- Closes the front or the rear of a tank crawler's body, 600 wide. 60 a year.
- Datum: the cover's outer face is y 0, with y running inward; z from the floor, x from the middle.
- Side walls end at y 5, with M4 inserts at x ±294, z 36, 103 and 171.
- A cross bar's top lies at z 205, with M4 threads at y 14, x 0 and ±235. The 5 mm deck starts at y 22, its top at z 210; the joint should be flush.
- A nose piece, 558 wide and up to z 145, stands against the outside. Its M4 threads are at x ±272, z 38 and 84. Five 2.9 mm tapping screws come through it at z 132, x 0, ±133 and ±255, pointing 22 degrees down.
- A brush roller, x -259 to 234, reaches through up to z 101. Its belt pulley, 51 across, reaches through beside it, x 237.5 to 260.5, up to z 80. The belt, x 248 to 258, climbs steeply from it and lies behind y 5 only above z 100.
- The body must flood and drain quickly near its top, past a baffle 522 x 42 on the inside at z 168.
- It comes off whenever a brush is changed.

A cover that comes off often and gets knocked against tank walls should be tough and cheap to replace. I use 5 mm polypropylene sheet, laser-cut and bent hot over a form. One bend with a 7 mm inner radius makes both the face and the 22 mm lip that meets the deck flush.

The roller and its pulley need a window 524 wide and open at the bottom, up to z 120. That leaves 3 mm at the roller's longer end, only 1.5 mm at the pulley, and a 38 mm leg on each side, which takes the wall screws and the nose screws.

Three 40 mm ports at z 170 flood and vent the body. They sit in front of the baffle, which welds to the same plastic.

On top, the M4 heads are sunk about 1.3 mm below the surface. The five upper guard screws find 2.2 mm pilot holes drilled at their own slope, so they bite into the cover as well as the nose.

The part in build123d (millimetres):

```python
"""End cover."""

import math
from typing import NamedTuple
from build123d import *

DOWN = (0, 0, -1)
LEFT = (-1, 0, 0)
AFT = (0, 1, 0)
FORE = (0, -1, 0)
BOTH = (1, -1)
CLEARANCE = {3: 3.4, 4: 4.5, 5: 5.5, 6: 6.6, 8: 9, 10: 11, 12: 13}
SINK = 2.24  # countersink over thread diameter, ISO 10642


class Holes(NamedTuple):
    """Like holes: their mouths, the way in, the drill and its full-diameter depth."""

    points: list
    along: tuple
    d: float
    depth: float
    thread: int = 0
    thread_depth: float = 0
    sink: float = 0
    blind: bool = False
    reamed: bool = False


def clear(m, depth, along, points):
    return Holes(points, along, CLEARANCE[m], depth)


def sunk(m, depth, along, points):
    return Holes(points, along, CLEARANCE[m], depth, sink=SINK * m)


BODY_W, BODY_L = 600, 800
BODY_Z, DECK_TOP = 24, 210
SKIN = 5  # deck and end covers
DECK_Y = 378  # seam between deck and end cover
WALL_T = 12
COVER_R = 12
COVER_SCREW_Z = (36, 103, 171)
COVER_SCREW_X = BODY_W / 2 - WALL_T / 2
COVER_TOP_SCREWS = [(x, -386) for x in (-235, 0, 235)]
COVER_TOP_SINK = 11.5  # the heads lie below the surface
PORT_D, PORT_X, PORT_Z = 40, (-238, 0, 238), 170
COVER_WINDOW_W, COVER_WINDOW_Z = 524, 120
NOSE_OUT = 41
NOSE_LIP = 22
NOSE_LEAN = 22
NOSE_SCREWS = [(s * 272, z) for s in BOTH for z in (14, 60)]
GUARD_UP = 53  # its middle, up the slope from the lip
GUARD_RECESS = 1.2
GUARD_PITCH = 7
GUARD_COLUMNS = 44
GUARD_ROWS = 6
GUARD_STEP = GUARD_PITCH * math.cos(math.radians(30))
GUARD_SCREWS = [(c * GUARD_STEP, s * GUARD_ROWS * GUARD_PITCH) for c in (-42, -22, 0, 22, 42) for s in BOTH] + [(s * GUARD_COLUMNS * GUARD_STEP, 0) for s in BOTH]
GUARD_PILOT, GUARD_SCREW_L = 2.2, 9.5  # for 2.9 mm tapping screws; the top row goes on into the end cover
SLOPE = Plane(Location((0, -NOSE_OUT, NOSE_LIP), (90 - NOSE_LEAN, 0, 0)) * Pos(0, GUARD_UP))
COVER_HOLES = clear(4, SKIN, AFT, [(s * COVER_SCREW_X, 0, z) for s in BOTH for z in COVER_SCREW_Z])
COVER_NOSE_HOLES = clear(4, SKIN, FORE, [(x, SKIN, BODY_Z + z) for x, z in NOSE_SCREWS])
COVER_TOP_HOLES = sunk(4, SKIN, DOWN, [(x, BODY_L / 2 + y, DECK_TOP) for x, y in COVER_TOP_SCREWS])._replace(sink=COVER_TOP_SINK)
NOSE_GUARD_HOLES = Holes([tuple(SLOPE.from_local_coords((x, y, -GUARD_RECESS))) for x, y in GUARD_SCREWS], tuple(-SLOPE.z_dir), GUARD_PILOT, GUARD_SCREW_L, blind=True)
COVER_GUARD_HOLES = Holes([(x, y, BODY_Z + z) for x, y, z in NOSE_GUARD_HOLES.points if y > -GUARD_SCREW_L], NOSE_GUARD_HOLES.along, GUARD_PILOT, GUARD_SCREW_L + 2)


def seats(holes, lift=0):
    """A place at each hole's mouth, with z pointing out of it."""
    out = -Vector(holes.along)
    return [Location(Plane(origin=Vector(point) + out * lift, z_dir=out)) for point in holes.points]


def drill(*groups):
    for holes in groups:
        r, wide = holes.d / 2, max(holes.sink, holes.thread, holes.d) / 2
        wall = [(wide, 0), (r, r - wide)] if holes.sink else [(wide, 0)]
        if holes.blind:
            wall += [(wide, -holes.thread_depth), (r, -holes.thread_depth), (r, -holes.depth), (0, -holes.depth - 0.6 * r)]
        else:
            wall += [(wall[-1][0], -holes.depth), (0, -holes.depth)]
        cutter = Solid.revolve(Face(Wire.make_polygon([(x, 0, z) for x, z in dict.fromkeys([(0, 0), *wall])])), 360, Axis.Z)
        with Locations(*seats(holes)):
            add(cutter, mode=Mode.SUBTRACT)


def corners_at(sketch, points):
    return [v for v in sketch.vertices() if any(math.dist((v.X, v.Y), point) < 0.01 for point in points)]


def angle_section(leg_x, leg_y, t, r):
    """Sheet bent square: the outer corner at the origin, the legs along +x and +y."""
    with BuildSketch() as section:
        Polygon((0, 0), (leg_x, 0), (leg_x, t), (t, t), (t, leg_y), (0, leg_y), align=None)
        fillet(corners_at(section, [(t, t)]), r)
        fillet(corners_at(section, [(0, 0)]), r + t)
    return section.sketch


def cover_cutouts():
    with BuildSketch() as sketch:
        RectangleRounded(COVER_WINDOW_W, 2 * COVER_WINDOW_Z, 6)
        with Locations(*[(x, PORT_Z) for x in PORT_X]):
            Circle(PORT_D / 2)
    return sketch.sketch


with BuildPart() as cover:
    top_edge = Plane(origin=(0, 0, DECK_TOP), x_dir=AFT, z_dir=LEFT)
    extrude(top_edge * angle_section(BODY_L / 2 - DECK_Y, DECK_TOP - BODY_Z, SKIN, COVER_R - SKIN), amount=BODY_W / 2, both=True)
    extrude(Plane.XZ * cover_cutouts(), amount=SKIN, both=True, mode=Mode.SUBTRACT)
    drill(COVER_HOLES, COVER_NOSE_HOLES, COVER_TOP_HOLES, COVER_GUARD_HOLES)

result = cover.part
```
